This shelf in the drone's nose carries the electronics, a forward radar and a camera, under 1 kg in all, plus the covers.

Datum: the middle of the front crossmember's underside, which is pitched 6.5° nose-up. Along that plane (x sideways, y forward) the crossmember has M4 threads at (±48, ±14). Leg sockets, 35 mm wide, start at x = ±88 under it. Cover fixings: M4 at (±104, 100); 4.2 mm tapping screws, down into the lower cover's plastic bosses, at (±138, 58) and (±56, 112). Circuit board, M3: (±60, 36) and (±60, 70). Antenna studs, M6: (±150, 54). Two lead grommets for 12 mm holes: (±56, 92).

Radar and camera need a plumb face 129 mm ahead of the datum, measured level. The radar's centre is 87 mm below the datum, with M4 screws on a 50 mm square; the camera's is 13 mm below, with M3 screws 13 mm lower and 22 mm apart. Their leads leave from the back. 400 a year.

A flat shelf and an upright face make one sheet with one bend: 5052, 3 mm thick, laser-cut, bent and anodised. This alloy bends well, and a single piece keeps the radar's angle true to the shelf.

The deck is pitched 6.5°, so I bend the tongue by 96.5° and it hangs plumb. It is 70 mm wide, enough for the radar's 50 mm square. A small relief at either end of the bend keeps it from tearing.

Under the crossmember the tray narrows to 168 mm, 4 mm clear of each leg socket, and widens to 320 mm ahead of them for antennas and cover screws. Screws that take a nut, a tapped part or a plastic boss behind have clearance holes; board posts and camera have M3 threads in the sheet itself. 10 mm holes behind radar and camera let their leads through.

The model, in build123d:

```python
"""Front tray. The origin is the middle of the front crossmember, 37 above the brief's datum and square to its plane; -y is forward.
RADAR_Z, CAMERA_Z, TONGUE_Y and TONGUE_LOW are the aircraft's own: heights over the floor, and y from its middle."""

import math
from build123d import *

MID_HEIGHT, DECK_Y, RAIL_SLOPE, DECK_PITCH = 527, 267, 10, 6.5
DECK_H = 74
TRAY_SCREWS = [(x, y) for x in (-48, 48) for y in (-14, 14)]
NOSE_STAY, TAIL_STAY = (104, -100, 50), (100, -103, 60)  # standoffs from the trays to the covers' far ends: x, y, length
HOSE_RISE = (80, -42)
CHIN_BOSSES = [(x, y) for x, y in ((-138, -58), (138, -58), (-56, -112), (56, -112))]  # on the deck
CAMERA_Z = 430
CAMERA_SCREWS = (11, -13)
RADAR_Z = 356
RADAR_PITCH = 50
TONGUE_Y, TONGUE_W, TONGUE_LOW = -400, 70, 322  # the tray's tongue
TRAY_NECK, TRAY_T = 84, 3
FRONT_TRAY = [(TRAY_NECK, 27), (TRAY_NECK, -30), (160, -46), (160, -72), (112, -112), (70, -122)]
REAR_TRAY = [(TRAY_NECK, 27), (TRAY_NECK, -30), (189, -46), (189, -51), (129, -123), (70, -123)]
REAR_TONGUE_Y, REAR_RADAR_Z, TERRAIN_Y = 388, 462, -66
BOARD_Y = -53
BOARD_HOLES = (60, 17)
TRAY_WAY = (56, -92)
TAIL_WAY = (70, -92)
WHIP_AT = (150, -54)
WHIP_STUD = 6
LEAD_HOLE = 12
HOSE_HOLE = 16
CLEAR = {3: 3.4, 4: 4.5, 5: 5.5, 6: 6.6, 8: 8.5}
CUT, SIDES = Mode.SUBTRACT, (-1, 1)


def tan(degrees):
    return math.tan(math.radians(degrees))


def spot(place, *point):
    return (place * Pos(*point)).position


def toward(point, way, across=None):
    """A place whose z points that way."""
    return Plane(point, x_dir=across, z_dir=way).location


DECK_TOP = DECK_H / 2
FRONT = Pos(0, -DECK_Y, MID_HEIGHT - DECK_Y * tan(RAIL_SLOPE)) * Rot(-DECK_PITCH, 0, 0)
TRAY_LOW = -DECK_TOP - TRAY_T


def rounded(corners):
    """A face from corners (x, y) or (x, y, radius)."""
    with BuildSketch() as sketch:
        Polygon(*[c[:2] for c in corners], align=None)
        for corner in corners:
            if len(corner) > 2:
                fillet(sketch.vertices().sort_by_distance((*corner[:2], 0))[0], corner[2])
    face = sketch.face()
    return face if face.normal_at().Z > 0 else -face


def both_sides(points):
    return [*points, *[(-p[0], *p[1:]) for p in reversed(points)]]


def tongue_plane(deck):
    """The outer face of a tray's upright tongue, with z outward."""
    return toward((0, TONGUE_Y, 0), (0, -1, 0), (1, 0, 0)) if deck is FRONT else toward((0, REAR_TONGUE_Y, 0), (0, 1, 0), (-1, 0, 0))


def tray_bend(deck):
    """Where the tray's bend begins, its angle, and the tongue's length after it."""
    angle = 90 + (DECK_PITCH if deck is FRONT else -DECK_PITCH)
    face = Plane(deck.inverse() * tongue_plane(deck))
    centre_z = TRAY_LOW - TRAY_T
    start = face.origin.Y + (-2 * TRAY_T - (centre_z - face.origin.Z) * face.z_dir.Z) / face.z_dir.Y
    low = TONGUE_LOW if deck is FRONT else REAR_RADAR_Z - RADAR_Z + TONGUE_LOW
    return start, angle, spot(deck, 0, start, centre_z).Z - low


def stays(deck):
    return both_sides([(NOSE_STAY if deck is FRONT else TAIL_STAY)[:2]])


def tray_holes(deck):
    """Holes as (x, y, diameter) in the floor, and (x, height, diameter) in the tongue."""
    radar = lambda z: [(x * RADAR_PITCH / 2, z + y * RADAR_PITCH / 2, CLEAR[4]) for x in SIDES for y in SIDES] + [(0, z, 10)]
    floor = [(x, y, CLEAR[4]) for x, y in TRAY_SCREWS + stays(deck)]
    if deck is FRONT:
        floor += [(x, y, CLEAR[4]) for x, y in CHIN_BOSSES] + [(x * BOARD_HOLES[0], BOARD_Y + y * BOARD_HOLES[1], 3) for x in SIDES for y in SIDES] + [(x, y, LEAD_HOLE) for x, y in both_sides([TRAY_WAY])]
        floor += [(x, y, CLEAR[WHIP_STUD]) for x, y in both_sides([WHIP_AT])]
        return floor, radar(RADAR_Z) + [(x * CAMERA_SCREWS[0], CAMERA_Z + CAMERA_SCREWS[1], 3) for x in SIDES] + [(0, CAMERA_Z, 10)]
    floor += [(x, y, HOSE_HOLE) for x, y in both_sides([HOSE_RISE])] + [(x, TERRAIN_Y + y, d) for x, y, d in radar(0)] + [(*TAIL_WAY, LEAD_HOLE)]
    return floor, radar(REAR_RADAR_Z)


def tray_floor(deck):
    corners = FRONT_TRAY if deck is FRONT else REAR_TRAY
    start = tray_bend(deck)[0]
    relief = [(TONGUE_W / 2 + 4, corners[-1][1]), (TONGUE_W / 2 + 4, max(corners[-1][1], start) + 4), (TONGUE_W / 2, max(corners[-1][1], start) + 4), (TONGUE_W / 2, start)]
    return both_sides([*corners, *relief])


deck = FRONT

start, angle, length = tray_bend(deck)
floor, tongue = tray_holes(deck)
centre = Pos(0, start, TRAY_LOW - TRAY_T)
with BuildPart() as part:
    extrude(Pos(0, 0, -DECK_TOP) * rounded(tray_floor(deck)), -TRAY_T)
    with BuildSketch(Plane.XZ.offset(-start)):
        with Locations((0, TRAY_LOW + TRAY_T / 2)):
            Rectangle(TONGUE_W, TRAY_T)
    revolve(axis=Axis(centre.position, (1, 0, 0)), revolution_arc=angle)
    with Locations(centre * Rot(angle, 0, 0) * Pos(0, 0, TRAY_T)):
        Box(TONGUE_W, length, TRAY_T, align=(Align.CENTER, Align.MAX, Align.MIN))
    for place, d in [(Pos(x, y, -DECK_TOP), d) for x, y, d in floor] + [(deck.inverse() * tongue_plane(deck) * Pos(x, z, 0), d) for x, z, d in tongue]:
        with Locations(place):
            Cylinder(d / 2, 3 * TRAY_T, mode=CUT)

result = part.part
```
